M8 bolts pull two sheet-steel webs together over a stack of insulated busbars. If the bolts alone set the squeeze, the insulation would be crushed, so each bolt needs a stop between the webs.

Measured from the upper web's inner face, the stop lands on a 6 mm steel plate whose top is 48 mm away. The web and the plate have 9 mm holes for the bolt. Each bolt is tightened to 20 N m, which gives about 12.5 kN, and the stop should be able to take all of it. A fibre lining fills the space round the bolt and will be bored to suit; keep the outside under 20 mm so that enough lining is left. The stop must hold its length at 100 °C for decades. 9,600 a year.

A plain length of steel tube is enough: 16 mm outside, 3 mm wall, sawn to 48 mm. Its length sets how far the insulation is squeezed, so the saw cut is the dimension to control.

The ring has π/4 × (16² − 10²) = 123 mm². With the full 12.5 kN on it the stress is 102 MPa, under half the yield of S235, so it does not shorten. A plastic spacer would creep at 100 °C.

The 10 mm bore lets the M8 bolt drop through freely. The wall spans from 10 to 16 mm diameter, so when centred its whole end face bears on metal outside the 9 mm holes.

At almost ten thousand a year, stock tube needs only a saw, tumbling to take off the burrs, and zinc plating. Turned spacers would add a machining step and gain nothing.

The part in build123d (millimetres):

```python
"""Distance tube."""

from build123d import *

TUBE_D = 16
TUBE_WALL = 3
BAR_T = 6
EARTH_T = 3
WRAP = 2
MICA = 1
STACK_Z = 4.5
STACK_PITCH = BAR_T + 2 * WRAP + MICA
LEVELS = (-1.5, -0.5, 0.5, 1.5)  # N, L3, L2, L1
BAR_Z = [STACK_Z + k * STACK_PITCH for k in LEVELS]
MICA_Z = [BAR_Z[0] - BAR_T / 2 - WRAP - MICA + i * STACK_PITCH for i in range(len(LEVELS) + 1)]
WEB_Z = MICA_Z[-1] + MICA
SPREADER_T = WEB_Z + MICA_Z[0] - EARTH_T
TUBE_L = 2 * WEB_Z - SPREADER_T
UP = (Align.CENTER, Align.CENTER, Align.MIN)
outside = TUBE_D
bore = TUBE_D - 2 * TUBE_WALL
length = TUBE_L

with BuildPart() as piece:
    Cylinder(outside / 2, length, align=UP)
    Hole(bore / 2)

result = piece.part
```
